Background: in a robot's shoulder, this piece carries the drive that swings the arm forward, and ties together the two cheeks on which the arm is raised sideways. Ten a year.

Datum: the raising axis (along y), x outward, z up, in mm.

- Drive: mounting face at x = 33, axis at y 0, z −22; housing 69 across, on the inner side; six M3 screws on a 62 circle, the first at y = 31. Its 38 mm output passes outward to x = 42. The plate also clamps the drive's bearing, whose outer ring, 55 across, stands up to 0.15 out of the housing.
- The arm turns directly against x = 42. Along the arm, from 37 mm off the drive's axis on, its cover also reaches inward past the plate.
- Cheeks: inner faces at y = ±36. Each has M4 screws at x 37, z ±6, reaching 8 in, and 4 mm dowels at x 37, z ±15, 8 deep.
- Loads: 54 N m about the drive's axis. About the raising axis up to 120 N m, which one cheek may carry alone.

Between the drive's face and the turning arm there are 9 mm. An 8 mm plate leaves 1 mm of running gap, and the drive's screws are countersunk so that no head stands in it.

The cheeks' dowels decide the material. 120 N m over their 30 mm spacing is 4 kN a pin, pushing toward the plate's face through a wall of only 2 mm. Over 8 mm of depth and two shear planes that is 4,000 / 32 = 125 MPa. It is close to what 6061 can take in shear, and less than half of what 7075-T6 can.

The outline is flat, so it is cut by laser, 1 mm oversize at the two edges that meet the cheeks. A laser's edge is not square enough for them: 0.1 mm of taper over the 8 mm would put a cheek nearly 0.5 mm out at the raising axis, 37 mm away. These edges are milled square, 72 mm apart; their holes are then drilled, tapped and reamed. The plate is 72 mm wide to meet both cheeks, and its lower end is round about the drive's axis, 36 mm in radius, so that the arm's cover swings past it with 1 mm to spare. A 49 mm bore passes the output with 5.5 mm to spare all round and still leaves metal for the 62 mm screw circle. It must not grow: its rim holds the 55 mm bearing ring by 3 mm all round. Black anodising finishes it.

The part in OpenSCAD (millimetres):

```openscad
// Shoulder plate.

$fn = 96;

SHOULDER_DROP = 22;
PITCH = 0.7;        // M4
CLEARANCE = 3.4;    // M3
SUNK_HEAD = 2.24;   // ISO 10642 head, in diameters
DRILL_POINT = 0.3;  // length of a 118 degree point, in diameters
PIN_GRIP = 0.02;    // a dowel's hole is reamed so much under its size

// Size 17 joint drive
DRIVE_PLATE = 8;
DRIVE_MOUNT = 62;
BEARING_OUTSIDE = 55;
MOUNT_SCREW = 3;

CHEEK_INNER = 36;
CHEEK_END = 41;
SHOULDER_FACE = CHEEK_END - DRIVE_PLATE;
CHEEK_SCREW = 4;
CHEEK_SCREW_REACH = 8;
CHEEK_SCREW_Z = [-6, 6];
CHEEK_DOWEL = 4;
CHEEK_DOWEL_DEEP = 8;
CHEEK_DOWEL_Z = [-15, 15];

half = CHEEK_INNER;
eps = 0.01;

// Clearance hole for a countersunk screw, with its head's seat at z = 0.
module clear(d, grip) {
    r = CLEARANCE / 2;
    head = SUNK_HEAD * d / 2;
    rotate_extrude()
        polygon([[0, -eps], [head, -eps], [head, 0], [r, head - r],
                 [r, grip + eps], [0, grip + eps]]);
}

// Blind hole along z with a narrower drilled end and a conical point.
module stepped_hole(r, deep, core, core_end) {
    rotate_extrude()
        polygon([[0, -eps], [r, -eps], [r, deep], [core, deep],
                 [core, core_end], [0, core_end + 2 * DRILL_POINT * core]]);
}

// Tapped hole for a screw.
module tap(d, reach) {
    thread = reach + 2 * PITCH;
    stepped_hole(d / 2, thread, (d - PITCH) / 2, thread + 2 * PITCH);
}

// Reamed hole that a dowel is pressed into.
module dowel_seat(d, dowel_deep) {
    deep = dowel_deep + 0.2;
    stepped_hole((d - PIN_GRIP) / 2, deep, d / 2 - 0.1, deep + 0.5);
}

// The bore and the screw holes in the plate that carries a joint drive.
module drive_seat() {
    translate([0, 0, -DRIVE_PLATE - eps])
        cylinder(d = BEARING_OUTSIDE - 6, h = DRIVE_PLATE + 2 * eps, $fn = 192);
    for (k = [0:5])
        rotate(k * 60)
            translate([DRIVE_MOUNT / 2, 0, -DRIVE_PLATE])
                clear(MOUNT_SCREW, DRIVE_PLATE);
}

module plate_outline() {
    corner = half - 0.1;
    hull() {
        for (y = [-1, 1])
            translate([y * (half - corner), -SHOULDER_DROP - half + corner])
                circle(corner, $fn = 192);
        translate([-half, 0])
            square([2 * half, 20]);
    }
}

// Holes in the edge that meets one cheek.
module cheek_holes() {
    translate([SHOULDER_FACE + 4, -CHEEK_INNER, 0]) {
        for (z = CHEEK_SCREW_Z)
            translate([0, 0, z])
                rotate([-90, 0, 0])
                    tap(CHEEK_SCREW, CHEEK_SCREW_REACH);
        for (z = CHEEK_DOWEL_Z)
            translate([0, 0, z])
                rotate([-90, 0, 0])
                    dowel_seat(CHEEK_DOWEL, CHEEK_DOWEL_DEEP);
    }
}

difference() {
    translate([SHOULDER_FACE, 0, 0])
        rotate([90, 0, 90])
            linear_extrude(CHEEK_END - SHOULDER_FACE)
                plate_outline();
    translate([SHOULDER_FACE, 0, -SHOULDER_DROP])
        rotate([0, -90, 0])
            rotate(90)
                drive_seat();
    cheek_holes();
    mirror([0, 1, 0])
        cheek_holes();
}
```
